A slow shaft in a sheet metal shear turns in greased roller bearings. Design the seal that keeps mill scale out of one bearing and its grease in.

- The seal sits in a round recess in the bearing's cover, 82 mm in diameter and 3 mm deep, concentric with the shaft.
- The recess is open toward the bearing, which stands 1.2 mm away. On its outer side the cover leaves a hole of 68 mm.
- It runs on a smooth steel ring of 66 mm diameter, at 30 rpm.
- Shaft, ring and bearing may shift together by 1.2 mm along the axis.
- The workshop is dry but dusty.
- 300 are needed a year.

At 30 rpm the 66 mm ring passes the seal at only 0.1 m/s, so plain felt will do. It holds grease and catches scale, and it fits a recess just 3 mm deep.

The seal is a flat ring, 82 mm outside and 3 mm thick, which fills the recess. Its bore is 65.4 mm, so the felt is squeezed by 0.3 mm all round and keeps touching as it wears. The plain bore lets the steel ring shift with the shaft without losing contact.

The recess is open on the bearing's side, so the felt is glued in. A flat ring with no other features is cut from sheet in one stroke of a die.

The part in FreeCAD (millimetres):

```python
"""Shaft felt."""

import FreeCAD as App
import Part
from FreeCAD import Vector

FELT_PRESS = 0.3
SHAFT_FELT_D, SHAFT_FELT_T = 82, 3
ABUTMENT_D = 66


def rod(d, z0, z1):
    """A cylinder from z0 to z1 along the z axis."""
    return Part.makeCylinder(d / 2, z1 - z0, Vector(0, 0, z0))


inside = ABUTMENT_D - 2 * FELT_PRESS
outside = SHAFT_FELT_D
length = SHAFT_FELT_T

result = rod(outside, 0, length).cut(rod(inside, 0, length))
Part.show(result)
```
